This small gear carries a plastic wheel and hands its torque, 6.8 mN m at stall, to the next wheel of a servo's greased train. It spins on a fixed, ground steel pin of 1.175 mm at up to 10,700 rpm. Taking the plastic wheel's underside as zero: that wheel is 1 mm thick with a 2.3 mm bore; the driven brass wheel lies between 1.45 and 2.55 mm, with 28 teeth, module 0.3, 25° pressure angle and a profile shift of −0.35, its axis 5.4 mm away; a thrust face lies at −0.15 mm and another gear at 2.9 mm. One goes into each of 30,000 servos a year.

The driven wheel's pitch radius is 4.2 mm, which leaves 1.2 mm for this gear: eight teeth. At 25° they need a shift of 0.29 to escape undercut; +0.35 matches the wheel. The bore is 1.2 mm, 0.025 mm loose on the pin, and leaves 0.33 mm under the tooth roots. The driven wheel is brass, and brass on brass wears, so I choose alloy steel.

It is turned from bar, and the teeth are hobbed over the full 2.9 mm. At one end they are then turned down to 2.4 mm over a length of 1.05 mm. What is left of them forms eight serrations, 0.1 mm larger than the plastic wheel's bore, so one cut gives both the gear and its drive. The shoulder of full teeth, 1.85 mm long, sets the wheel's height. The free end is chamfered to slide into mesh.

The part in build123d (millimetres):

```python
"""Pinion 1, drawn upside down: z = 0 is its free end, 2.85 above the plastic wheel's underside, and z runs down toward that wheel."""

import math
from typing import NamedTuple
from build123d import *

LEAD_IN, BLEND = 0.2, 0.15


class Gear(NamedTuple):
    """Involute spur teeth, 2.25 modules deep. 25 degrees keeps the small pinions free of undercut, and gives the brass wheels their root."""

    module: float
    teeth: int
    shift: float
    topping: float = 0  # off the tip radius, to leave a land of a quarter module
    backlash: float = 0.01
    pressure_angle: float = 25

    @property
    def pitch_r(self):
        return self.module * self.teeth / 2

    @property
    def tip_r(self):
        return self.pitch_r + self.module * (1 + self.shift) - self.topping

    @property
    def root_r(self):
        return self.pitch_r - self.module * (1.25 - self.shift)


MODULE = 0.3
WHEEL_BACKLASH = 0.05  # the wheels swell on their pinions, and the pins stand in moulded seats
WHEEL_1 = Gear(MODULE, 19, -0.42, backlash=WHEEL_BACKLASH)
PINION_1 = Gear(MODULE, 8, 0.35, 0.03)
PINION_3, WHEEL_4 = Gear(MODULE, 9, 0.4, 0.03), Gear(MODULE, 27, -0.4, backlash=0.04)  # closer, since its play shows at the horn
PINION_4, SECTOR = Gear(MODULE, 11, 0.2, 0.015, backlash=0.04), Gear(MODULE, 31, -0.2, backlash=0)  # all backlash comes off the steel
OUTPUT_Y = 8.5
PIN_C_Y = OUTPUT_Y - SECTOR.pitch_r - PINION_4.pitch_r
PIN_B_Y = PIN_C_Y - WHEEL_4.pitch_r - PINION_3.pitch_r
PIN_D = 1.2
EDGE, BORE_EDGE = 0.1, 0.08  # chamfers on small turned pieces, and in the pinions' bores


class Stage(NamedTuple):
    """A compound gear. The pinion's teeth are turned down to a serrated seat, on which the wheel is pressed."""

    pinion: Gear
    wheel: Gear
    y: float
    bore: float
    wheel_z: float
    wheel_w: float
    pinion_w: float
    seat_l: float
    wheel_bore: float
    tight: float

    @property
    def seat_d(self):
        return self.wheel_bore + self.tight

    @property
    def length(self):
        return self.pinion_w + self.seat_l


GEAR_1 = Stage(PINION_1, WHEEL_1, PIN_B_Y, PIN_D, wheel_z=18.35, wheel_w=1, pinion_w=1.85, seat_l=1.05, wheel_bore=2.3, tight=0.1)


def polar(r, degrees):
    return r * math.cos(math.radians(degrees)), r * math.sin(math.radians(degrees))


def turned(profile, x=0, y=0):
    """The solid that a profile of (radius, z) corners sweeps about an upright axis."""
    with BuildPart(mode=Mode.PRIVATE) as solid:
        with BuildSketch(Plane.XZ):
            Polygon(*profile, align=None)
        revolve(axis=Axis.Z)
    return solid.part.moved(Location((x, y, 0)))


def socket(d, z0, z1, x=0, y=0, lead_in=LEAD_IN):
    """A hole from its chamfered mouth at z0 to its floor at z1."""
    way = math.copysign(lead_in, z1 - z0)
    return turned([(0, z0), (d / 2 + lead_in, z0), (d / 2, z0 + way), (d / 2, z1), (0, z1)], x, y)


def toothed(gear, root_r=None, tip_r=None):
    """The outline of a gear, with a tooth on +x. The roots are round."""
    root_r, tip_r = root_r or gear.root_r, tip_r or gear.tip_r
    pressure = math.radians(gear.pressure_angle)
    base_r = gear.pitch_r * math.cos(pressure)
    thickness = gear.module * (math.pi / 2 + 2 * gear.shift * math.tan(pressure)) - gear.backlash

    def half_angle(r):
        roll = math.acos(min(base_r / r, 1))
        return math.degrees(thickness / (2 * gear.pitch_r) + math.tan(pressure) - pressure - math.tan(roll) + roll)

    foot_r = root_r + gear.module / 4
    radii = [foot_r + (tip_r - foot_r) * k / 5 for k in range(6)]
    step = 360 / gear.teeth
    edges = []
    for middle in (k * step for k in range(gear.teeth)):
        rising = [Vector(polar(r, middle - half_angle(r))) for r in radii]
        falling = [Vector(polar(r, middle + half_angle(r))) for r in reversed(radii)]
        edges += [
            Edge.make_spline(rising),
            Edge.make_three_point_arc(rising[-1], polar(tip_r, middle), falling[0]),
            Edge.make_spline(falling),
            Edge.make_three_point_arc(falling[-1], polar(root_r, middle + step / 2), polar(foot_r, middle + step - half_angle(foot_r))),
        ]
    return Face(Wire(edges))


def teeth(gear, z0, z1, **radii):
    return Solid.extrude(toothed(gear, **radii).moved(Location((0, 0, z0))), (0, 0, z1 - z0))


def pinion_blank(gear, bore, length):
    """Teeth from z = 0, where they are chamfered to slide into mesh; the bore has a lead-in at each end."""
    with BuildPart(mode=Mode.PRIVATE) as blank:
        add(teeth(gear, 0, length))
        add(turned([(gear.tip_r - BLEND, 0), (gear.tip_r + BLEND, 0), (gear.tip_r + BLEND, 2 * BLEND)]), mode=Mode.SUBTRACT)
        add([socket(bore, z, length / 2, lead_in=BORE_EDGE) for z in (0, length)], mode=Mode.SUBTRACT)
    return blank.part


stage = GEAR_1

tip, seat = stage.pinion.tip_r + EDGE, stage.seat_d / 2
with BuildPart() as gear:
    add(pinion_blank(stage.pinion, stage.bore, stage.length))
    add(turned([(seat, stage.pinion_w), (tip, stage.pinion_w), (tip, stage.length), (seat - EDGE / 2, stage.length), (seat, stage.length - EDGE)]), mode=Mode.SUBTRACT)

result = gear.part
```
